A server's front panel needs a push key that works a small switch behind it.

- The panel is 1.5 mm thick, with a 5.9 mm round hole.
- The switch's plunger is 2 mm across, in line with the hole. Its tip is 2.0 mm behind the panel's inner face and moves 0.25 mm.
- The key must not rest on the switch when assembly tolerances add up, and must not fall out forwards.
- A fingertip must find it and press it fully.
- Behind the panel, a second key's 4.4 mm flange is centred 7 mm below. A 4.6 mm post stands 8 mm to the side and 4 mm below.
- Flame-retardant; 3,000 a year.

Everything here is round and in line, so the key is a turned shape, injection-moulded in flame-retardant PC-ABS and parted at its flange.

The cap is 5.5 mm across, which leaves 0.2 mm all round in the hole. It stands 1 mm proud. A full press takes 0.55 mm, so the face never sinks below the panel.

A 7.1 mm flange, 1 mm thick, keeps it captive. It laps the hole's edge by 0.6 mm, or 0.4 mm with the key pushed to one side, and stays 1.2 mm clear of the flange below.

Behind the flange a 2 mm stem, the plunger's own diameter, ends 1.7 mm from the panel's inner face. The 0.3 mm left over keeps the key off the switch. Cap and stem both taper slightly away from the flange, so each half leaves its side of the mould.

The model, in CadQuery:

```python
"""Power key. Stands just off its switch, and is captive behind the panel by its flange.

z runs forwards from the stem's free end; the panel's inner face is at z = 1.7."""

import cadquery as cq

EAR_FRONT = -10
COVER_WALL = 1.5
POWER_KEY_D = 5.5
KEY_PROUD = 1
KEY_GAP = 0.3
PANEL_BOARD_Y = -4
PANEL_BOARD_T = 1
SWITCH_H = 1.5
KEY_FLANGE = 0.8
KEY_STEM = PANEL_BOARD_Y - PANEL_BOARD_T - SWITCH_H - KEY_GAP - EAR_FRONT - COVER_WALL


def turned(profile, arc=360):
    """A round piece from its (radius, z) outline."""
    return cq.Workplane("XZ").polyline(profile).close().revolve(arc, (0, 0, 0), (0, 1, 0))


d = POWER_KEY_D

r, rim, z, face = d / 2, d / 2 + KEY_FLANGE, KEY_STEM, KEY_STEM + COVER_WALL + KEY_PROUD

result = turned([(0, 0), (1, 0), (1.05, z - 1), (rim, z - 1), (rim, z), (r, z), (r - 0.05, face), (0, face)])
```
